Two driven tyres carry the front of a 160 g robot, and this part is its third support. Measure y backward from the line through the tyres' contacts, and z up from the floor. The circuit board's underside is at z = 33.5 and the board is 1.6 mm thick, with two 1.4 mm plated holes on the centreline at y = -47 and y = 44 for soldering. The centre of mass is at y = 8, so a support near the rear hole carries about 0.3 N. It slides on smooth indoor floors, must not lift the tyres off at edges of 1 mm, and takes a 1 N knock from the side. A battery holder hangs between y = -19 and y = 39 down to z = 16.5. Its two cells leave straight down, with a 2.1 mm gap between them on the centreline. Yearly need: 2,000.

One wire, bent in a single plane and soldered at both ends, can support the rear and still let the cells out. At 1.2 mm it runs below the 2.1 mm gap with 0.45 mm free on each side. Phosphor bronze is springy and takes solder well once tinned. A 1 N side knock on the heel, 33 mm below the board, gives 33 N mm and about 195 MPa, even if the rear leg takes it alone.

The heel is a 3 mm bend that touches the floor at y = 45.5, far behind the centre of mass. From there the wire rises forward by 4 degrees. It is 3.2 mm clear under the tyres' line and 4.8 mm at the toe, so a 1 mm edge can't lift the tyres.

Solder alone wouldn't set the height. Near each end the wire steps out by 4.5 mm, and this knee stops in the mouth of its hole when the skid is pushed in.

The part in CadQuery (millimetres):

```python
"""Skid."""

import math
import cadquery as cq


def sin(degrees):
    return math.sin(math.radians(degrees))


def cos(degrees):
    return math.cos(math.radians(degrees))


def tan(degrees):
    return math.tan(math.radians(degrees))


BOARD_T = 1.6
SHAFT_L = 4.5
TYRE_D, TYRE_L = 3.4, 5.2
TYRE_GRIP = 3.2
TYRE_FROM = SHAFT_L - TYRE_GRIP  # from the motor's face to its mouth
NOSE_AT = TYRE_L - TYRE_D / 2  # from there to the ball's middle
TILT = 65  # of the motor bracket's leg and the motor's shaft against the floor
LEG = 27.5  # along the bracket's leg, from the board's underside to the motor's face
MOTOR_OFF = 6  # from the leg to the shaft
UNDER = (LEG + TYRE_FROM + NOSE_AT) * sin(TILT) + MOTOR_OFF * cos(TILT) + TYRE_D / 2
TOP = UNDER + BOARD_T
SKID_D, SKID_R, SKID_HOLE = 1.2, 3, 1.4
SKID_FRONT, SKID_NOSE = -47, 9.5
SKID_TOE, SKID_REAR, SKID_RISE = -24, 44, 4
SKID_STEP, SKID_KNEE = 4.5, 60  # how far the knees step out, and their angle
SKID_HEEL_Y = SKID_REAR + SKID_STEP
SKID_HEEL_Z = SKID_D / 2 + SKID_R * (1 - 1 / cos(SKID_RISE) - tan(SKID_RISE))
SKID_SEAT = math.sqrt((SKID_R - SKID_D / 2) ** 2 - (SKID_R - SKID_HOLE / 2) ** 2)  # a knee's bend begins this far inside its hole
SKID_KNEE_Z = UNDER + SKID_SEAT - SKID_R * tan(SKID_KNEE / 2)


def skid_knee(y, way):
    return [(y, TOP), (y, SKID_KNEE_Z), (y + way * SKID_STEP, SKID_KNEE_Z - SKID_STEP / tan(SKID_KNEE))]


SKID_PATH = [*skid_knee(SKID_FRONT, -1), (SKID_FRONT - SKID_STEP, TOP - SKID_NOSE),
             (SKID_TOE, SKID_HEEL_Z + (SKID_HEEL_Y - SKID_TOE) * tan(SKID_RISE)), (SKID_HEEL_Y, SKID_HEEL_Z), *skid_knee(SKID_REAR, 1)[::-1]]
corners = SKID_PATH
d = SKID_D
radius = SKID_R

path = cq.Workplane("YZ").moveTo(*corners[0])
for before, corner, after in zip(corners, corners[1:], corners[2:]):
    corner = cq.Vector(*corner)
    back = (cq.Vector(*before) - corner).normalized()
    ahead = (cq.Vector(*after) - corner).normalized()
    reach = radius / math.tan(back.getAngle(ahead) / 2)  # from the corner to the ends of its bend
    start, end = corner + back * reach, corner + ahead * reach
    path = path.lineTo(start.x, start.y).tangentArcPoint((end.x, end.y), relative=False)
path = path.lineTo(*corners[-1]).wire()

wire = (
    cq.Workplane(cq.Plane((0, *corners[0]), (1, 0, 0), (0, 0, -1)))
    .circle(d / 2)
    .sweep(path)
)

result = wire
```
